Clamp a drone's propeller to its motor, on the rotors that turn anticlockwise seen from above. An M5 x 0.8 right-hand stud stands 7.3 mm out of the propeller's hub, which is 13 mm across with a 5.1 mm bore. The same pull must draw the stud's slit collet into a cone, so that it grips the motor shaft against a peak torque of 0.15 N m. The rotor reaches 7,700 rpm and 7.8 N of thrust. Crews take the propeller off for every trip, with no more than a 2 mm pin to help, and people handle the aircraft near this end. 6,000 are needed a year.

On an anticlockwise rotor, drag pushes the propeller clockwise, which tightens a right-hand thread. The nut can therefore stay a plain one without a lock.

It is turned from 6061-T6 bar, round all over, so it runs true at 7,700 rpm, and anodised black. A 12 mm flange, 3.1 mm thick, spreads the clamping force over 11.4 mm of the 13 mm hub.

The thread is 8.8 mm deep for a stud that stands out 7.3 mm. The spare 1.5 mm lets the collet rise as it closes, before the stud could touch the bottom.

Above the flange the body narrows from 11 mm to a rounded tip, which has no corner to cut a hand. The flange's rim stands 0.5 mm proud where fingers turn the nut, and square edges there could cut, so both are chamfered by 0.3 mm. The mouths of the cross hole are countersunk at 90° for the same reason, which takes at least 0.3 mm off them all round. The cross hole takes the pin, 15.6 mm up. A 2 mm hole would be no wider than the pin, and anodising would narrow it a little more, so it is drilled 2.1 mm. The drilled bore ends at 11.8 mm, so 2.8 mm of solid metal stays between them.

The part in CadQuery (millimetres):

```python
"""Right-hand nut."""

import math
import cadquery as cq

STUD = 5
STUD_PITCH = 0.8
TOMMY_D = 2.1  # clears a 2 mm pin after anodising
NUT_FLAT = 2
NUT_EDGE, NUT_SINK = 0.3, 3.35  # chamfer on the flange's rim; how near the axis the cross hole's countersinks reach
FLANGE_D = 12
NUT_HIGH, NUT_D, NUT_FLANGE, NUT_TIP, NUT_THREAD, NUT_DRILL, NUT_CROSS = 20.3, 11, 3.1, 2.5, 8.8, 10.5, 15.6


def tan(angle):
    return math.tan(math.radians(angle))


NUT_SHOULDER, NUT_FLANK = (3.4, NUT_HIGH - 1.9), 80  # where the flank's arc meets the tip's, and its radius

core = (STUD - STUD_PITCH) / 2
nut = (
    cq.Workplane("XZ")
    .polyline([
        (NUT_FLAT / 2, NUT_HIGH),
        (0, NUT_HIGH),
        (0, NUT_DRILL + core / tan(59)),
        (core, NUT_DRILL),
        (core, NUT_THREAD),
        (STUD / 2, NUT_THREAD),
        (STUD / 2, 0),
        (FLANGE_D / 2 - NUT_EDGE, 0),
        (FLANGE_D / 2, NUT_EDGE),
        (FLANGE_D / 2, NUT_FLANGE - NUT_EDGE),
        (FLANGE_D / 2 - NUT_EDGE, NUT_FLANGE),
        (NUT_D / 2, NUT_FLANGE),
    ])
    .radiusArc(NUT_SHOULDER, -NUT_FLANK)
    .radiusArc((NUT_FLAT / 2, NUT_HIGH), -NUT_TIP)
    .close()
    .revolve(360, (0, 0), (0, 1))
)

# for a tommy bar; its mouths, countersunk at 90 degrees
mouth = TOMMY_D / 2 + NUT_D / 2 - NUT_SINK
cross_hole = (
    cq.Workplane("XZ", origin=(0, 0, NUT_CROSS))
    .polyline([
        (-NUT_D / 2, 0),
        (-NUT_D / 2, mouth),
        (-NUT_SINK, TOMMY_D / 2),
        (NUT_SINK, TOMMY_D / 2),
        (NUT_D / 2, mouth),
        (NUT_D / 2, 0),
    ])
    .close()
    .revolve(360, (0, 0), (1, 0))
)

result = nut.cut(cross_hole)
```
